A guide link on a camera lift swings on this pivot, which stands in the 5 mm thick wall of a sealed aluminium housing, in a plain 5 mm hole that can be reached from both sides before assembly. Measured outward from the wall's outer face, the link's 5 mm bronze-bushed eye runs between 0.5 and 3.5 mm, and a fixed wall of the hull stands at 6 mm; the link must come off sideways in that gap with the housing in place, once a keeper that stops its outer face at 3.7 mm is taken out. It loads the pivot with about 30 N, in sewage and under up to 10 m of water, which must not get through the wall. 600 a year.

The gap fixes the length. Pushed against the hull's wall, the 3 mm link begins 3.0 mm from the housing, so the stud projects 2.9 mm and the eye slips past it. In service the keeper lets the link move out by only 0.2 mm, so at least 2.2 mm of the bush stay on the stud. Less the chamfers of both, 1.85 mm bear, which is ample for 30 N.

The stud is turned from 303 stainless. Its seat is 5.03 mm for a press fit in the wall, and the journal is 4.98 mm. A 7 mm head, 1 mm thick, lies inside, so the stud can't work its way out.

It goes in from the inside. An M3 thread in the outer end lets a screw and sleeve draw it home from outside. The thread is blind, with 2.9 mm of solid metal behind the drill, so it opens no path for water. The press fit alone isn't sure to be watertight, so the seat is coated with retaining compound before it is drawn in.

The part in CadQuery (millimetres):

```python
"""Link stud. Drawn into the housing's wall from inside by its thread, which is blind and lets no water in."""

import cadquery as cq

PRESS = 0.03
END_FLOAT = 0.1
PITCH = {1.6: 0.35, 2: 0.4, 2.5: 0.45, 3: 0.5, 4: 0.7, 5: 0.8}
DECK_X = 24.5
CHEEK_T = 3
TOWER_X = 18.5
TOWER_WALL = 5
PIN_D = 5
LINK_GRIP = DECK_X - CHEEK_T - END_FLOAT - TOWER_X  # pushed over to the well's wall, a link is clear of its stud


def tapped(body, d, depth):
    """A blind thread, with the tap drill two pitches deeper."""
    body = body.faces(">Z").workplane(origin=(0, 0, 0)).hole(d, depth)
    return body.faces(">Z").workplane(origin=(0, 0, 0)).hole(d - PITCH[d], depth + 2 * PITCH[d])


seat, r = (PIN_D + PRESS) / 2, PIN_D / 2 - 0.01
stud = (
    cq.Workplane("XZ")
    .polyline([
        (0, -TOWER_WALL - 1),
        (3.5, -TOWER_WALL - 1),
        (3.5, -TOWER_WALL),
        (seat, -TOWER_WALL),
        (seat, 0),
        (r, 0.4),
        (r, LINK_GRIP),
        (0, LINK_GRIP),
    ])
    .close()
    .revolve(360, (0, 0, 0), (0, 1, 0))
    .faces("<Z").edges().chamfer(0.3)
    .faces(">Z").edges().chamfer(0.15)
)

result = tapped(stud, 3, 5)
```
